This part holds a track motor in the welded steel frame. The datum is the motor's shaft. The motor has a 22 mm round nose and three M6 holes on a 32 mm radius, one straight up. It gives 6.5 N m, or 21 N m stalled, and its chain pulls with 400 N, or 1.3 kN stalled. The chain runs 23 mm outboard of the upper rail's inner face.

The beam's top is 35 mm below the shaft. The rail's lower edge is 55 mm above it and rises forward at 6.5°. Behind the shaft stands a roller post: its front edge is at 36 mm, and its round head, about 20 mm up, reaches forward to 33 mm. Two a year, one for each side.

The chain pulls well outboard of the motor's face and tries to twist the plate out of its plane. A plate fixed only at its foot would flap. This one stands on the beam, laps about 9 mm behind the rail and meets the roller post's edge, so it can be welded along three sides.

That lets it be 3 mm mild steel, laser cut flat with no bends. The top edge slopes at 6.5° to follow the rail. The rear edge runs at 36 mm against the post, then steps in to 28 mm to clear the post's round head by 5 mm.

The motor's nose sits in a 22.5 mm hole, and three 6.6 mm holes take the screws. At stall the torque puts 21 / (3 × 0.032) = 219 N on each screw, and the chain's pull adds 1300 / 3 = 433 N. Where the two line up, a screw carries about 650 N sideways, which an M6 bears easily. A flat plate can be turned over, so one shape serves both sides.

The model, in FreeCAD:

```python
"""Motor plate. Stands on the beam and laps behind the rail. Its origin is the motor's shaft."""

import math
import FreeCAD as App
import Part
from FreeCAD import Vector

M6 = 6.6
MOTOR_BOLT_R = 32
MOTOR_NOSE_D = 22
TRACK_BOLTS_TURN = 90
MOTOR_AT = (-268, 50)
MOTOR_PLATE_T = 3
MOTOR_PLATE_BACK = 36
BEAM = (30, 1)
BEAM_TOP = BEAM[0] / 2


def polar(radius, degrees):
    return radius * math.cos(math.radians(degrees)), radius * math.sin(math.radians(degrees))


def motor_bolts(turn):
    """The three fixing holes of a main motor."""
    return [polar(MOTOR_BOLT_R, turn + 120 * k) for k in range(3)]


foot = BEAM_TOP - MOTOR_AT[1]
points = [(-42, foot), (MOTOR_PLATE_BACK, foot), (MOTOR_PLATE_BACK, -4), (28, 4), (28, 61), (-42, 69)]
outline = Part.makePolygon([Vector(x, y, 0) for x, y in points + points[:1]])
plate = Part.Face(outline).extrude(Vector(0, 0, MOTOR_PLATE_T))

# the upright edges above the foot
corners = [
    e for e in plate.Edges
    if abs(e.CenterOfMass.z - MOTOR_PLATE_T / 2) < 0.01 and e.CenterOfMass.y > foot + 1
]
plate = plate.makeFillet(3, corners)

holes = [Part.makeCylinder(MOTOR_NOSE_D / 2 + 0.25, MOTOR_PLATE_T)]
for x, y in motor_bolts(TRACK_BOLTS_TURN):
    holes.append(Part.makeCylinder(M6 / 2, MOTOR_PLATE_T, Vector(x, y, 0)))
plate = plate.cut(holes)

result = plate
Part.show(result)
```
